- Job: a diagonal tie that keeps a detachable track pod of a seabed crawler square to a cross beam. Two work as a pair, one on each side of the beam.
- Datum: centre of the lower pin, in the pod's eye. The upper pivot is 80 mm inboard and 115 mm higher, in the beam.
- Pin and pivot have 9.95 mm shanks. Each grips at most 50 mm, across both ties and what lies between them: the 40 mm beam above, the pod's 36 mm eye below.
- The lower pin is pushed in by hand from outside, often in the dark. With it drawn, the tie swings on the upper pivot.
- Load on each tie: 3 kN of tension when turning with full payload on uneven ground, 0.8 kN of compression when the crawler is lifted by its deck.
- Sea water and sand.
- 96 a year.

The pivots are √(80² + 115²) = 140.1 mm apart. The 50 mm grip leaves (50 - 40) / 2 = 5 mm for each tie, so I use 4.76 mm (3/16 inch) plate in 6061-T6.

The outline is laser-cut: 40 mm wide, with corners of 6 mm radius and 11 mm of metal beyond each hole. A 16 mm hole in the middle leaves 24 x 4.76 = 114 mm², so tension gives 26 MPa. As a pin-ended column it buckles at about 11 kN, far above 0.8 kN.

Play at the pins would let the pod rock, so both holes are drilled and reamed in one jig, to 10.05 mm: a hard anodised layer of 0.05 mm grows by half its thickness on each wall and closes them to 10 mm. The pins press on them with about 70 MPa. One side of each hole is countersunk to 11 mm and faces the incoming pin, to lead it in. The piece is tumbled, because hands hold it, and hard anodised against the sea.

The part in OpenSCAD (millimetres):

```openscad
// Strut, lying flat: the origin is on the lower pin's axis at mid-thickness, X runs to the upper pivot, and the countersinks are on top.

$fn = 96;
eps = 0.01;

BEAM_Z = 210;
BEAM_HALF = 240;
PIN_Z = 95;
PIN_D = 10;
STRUT_TOP_X = 160;
STRUT_B = 40;
STRUT_T = 4.76;  // struts of 3/16 inch plate
STRUT_L = norm([BEAM_HALF - STRUT_TOP_X, BEAM_Z - PIN_Z]);

// Through hole, down from the origin; cone is a countersink's diameter.
module plain(d, depth, cone) {
    sink = (cone - d) / 2;
    translate([0, 0, -depth - eps])
        cylinder(d = d, h = depth + 2 * eps);
    translate([0, 0, -sink])
        cylinder(r1 = d / 2, r2 = cone / 2 + eps, h = sink + eps);
}

module rectangle_rounded(length, width, r) {
    offset(r = r)
        square([length - 2 * r, width - 2 * r], center = true);
}

module strut() {
    difference() {
        linear_extrude(height = STRUT_T, center = true)
            translate([STRUT_L / 2, 0])
                difference() {
                    rectangle_rounded(STRUT_L + 32, STRUT_B, 6);
                    circle(r = 8);
                }
        for (x = [0, STRUT_L])
            translate([x, 0, STRUT_T / 2])
                plain(PIN_D, STRUT_T, cone = PIN_D + 1);
    }
}

strut();
```
